- Protects a soft lithium pouch cell from the battery latch that bends up toward it when a thumb pushes.
- Datum: the latch's tip on its centre line; y toward the latch's root, z down from the pouch's underside.
- Pouch: flat, 28 wide, y −38 to +24. It may swell by 0.75 mm.
- Latch: top face at z 2.0 at rest. Tongue 10.2 wide from y 0, then a thumb pad 25 wide from y 7.5 to 21.5, where it is rooted. It must be free to lift 0.7 mm at y 3, even under a swollen cell; ahead of that its top is bevelled.
- Load: a thumb that pushes too far, taken as 10 N.
- No sharp corner or hard edge may press on the pouch.
- 200,000 a year.

The gap decides the thickness. Of the 2.0 mm, swelling takes 0.75 and the latch needs 0.7, so 0.55 mm is left. I use 0.5 mm polycarbonate film, which is tough and does not crack when it bends. Its adhesive, which has the last 0.05 mm and may be no thicker, holds it on the pouch, so it moves with the cell as that swells.

The piece is a 22 mm square. It starts 1.5 mm ahead of the tongue's tip, where the latch lifts most, and runs back over nearly the whole length of the thumb pad. It stands out 5.9 mm on each side of the tongue and stays 3 mm inside the pouch's edges. At best, spread over all of it, 10 N is 10 / 484 = 0.02 MPa, where the bare tip would press along a line.

The corners are rounded at 3 mm so that none digs into the pouch. A flat outline in film needs only a steel-rule die.

The part in build123d (millimetres):

```python
"""Cell guard."""

import math
from functools import cache
from build123d import *

DRAFT = 1.0
GUARD_Y, GUARD_W, GUARD_T = 55, 22, 0.5


def oblong(x0, x1, y0, y1, r=0):
    return [(x0, y0, r), (x1, y0, r), (x1, y1, r), (x0, y1, r)]


def centred(x, y, w, h, r=0):
    return oblong(x - w / 2, x + w / 2, y - h / 2, y + h / 2, r)


def corners_of(points):
    """Each corner with its radius and the directions of the sides that meet there."""
    at = [Vector(*p[:2]) for p in points]
    return [(b, p[2] if len(p) > 2 else 0, (b - a).normalized(), (c - b).normalized()) for p, a, b, c in zip(points, at[-1:] + at, at, at[1:] + at[:1])]


def inset(points, by):
    """The outline moved inward."""
    hand = math.copysign(1, sum(a[0] * b[1] - b[0] * a[1] for a, b in zip(points, points[1:] + points[:1])))
    moved = []
    for at, r, before, after in corners_of(points):
        p = at + Vector(0, 0, hand).cross(before + after) * (by / (1 + before.dot(after)))
        moved.append((p.X, p.Y, r and max(r - by * math.copysign(1, hand * before.cross(after).Z), 0.15)))
    return moved


def sketch(points, height=0, on=Plane.XY):
    """A polygon with rounded corners."""
    runs = []
    for at, r, before, after in corners_of(points):
        half = math.acos(min(before.dot(after), 1)) / 2
        reach = r * math.tan(half)
        runs.append((at - before * reach, at + (after - before).normalized() * (r / math.cos(half) - r), at + after * reach) if r else (at,))
    edges = []
    for run, following in zip(runs, runs[1:] + runs[:1]):
        edges += [Edge.make_three_point_arc(*run)] if len(run) == 3 else []
        edges.append(Edge.make_line(run[-1], following[0]))
    return on.offset(height) * Face(Wire(edges))


def slope(length, draft):
    return abs(length) * math.tan(math.radians(draft))


def drafted(points, z0, z1, draft=DRAFT, on=Plane.XY):
    """An outline at z0 that narrows by its draft on the way to z1."""
    return Solid.make_loft([sketch(p, z, on).outer_wire() for p, z in ((points, z0), (inset(points, slope(z1 - z0, draft)), z1))], ruled=True)


def pads(outlines, z0, z1, draft=DRAFT, on=Plane.XY, mode=Mode.ADD):
    """Feature: drafted pads or pockets."""
    add([drafted(points, z0, z1, draft, on) for points in outlines], mode=mode)


def pad(points, z0, z1, draft=DRAFT, on=Plane.XY, mode=Mode.ADD):
    pads([points], z0, z1, draft, on, mode)


GUARD = centred(0, GUARD_Y, GUARD_W, GUARD_W, 3)


@cache
def make_cell_guard():
    """Stuck on the pouch over the latch, it spreads the thumb's push.

    Here the latch's tip is at y 45.5, and z runs up: the face at z 0.5 is stuck on the pouch.
    """
    with BuildPart() as guard:
        pad(GUARD, 0, GUARD_T, 0)
    return guard.part


result = make_cell_guard()
```
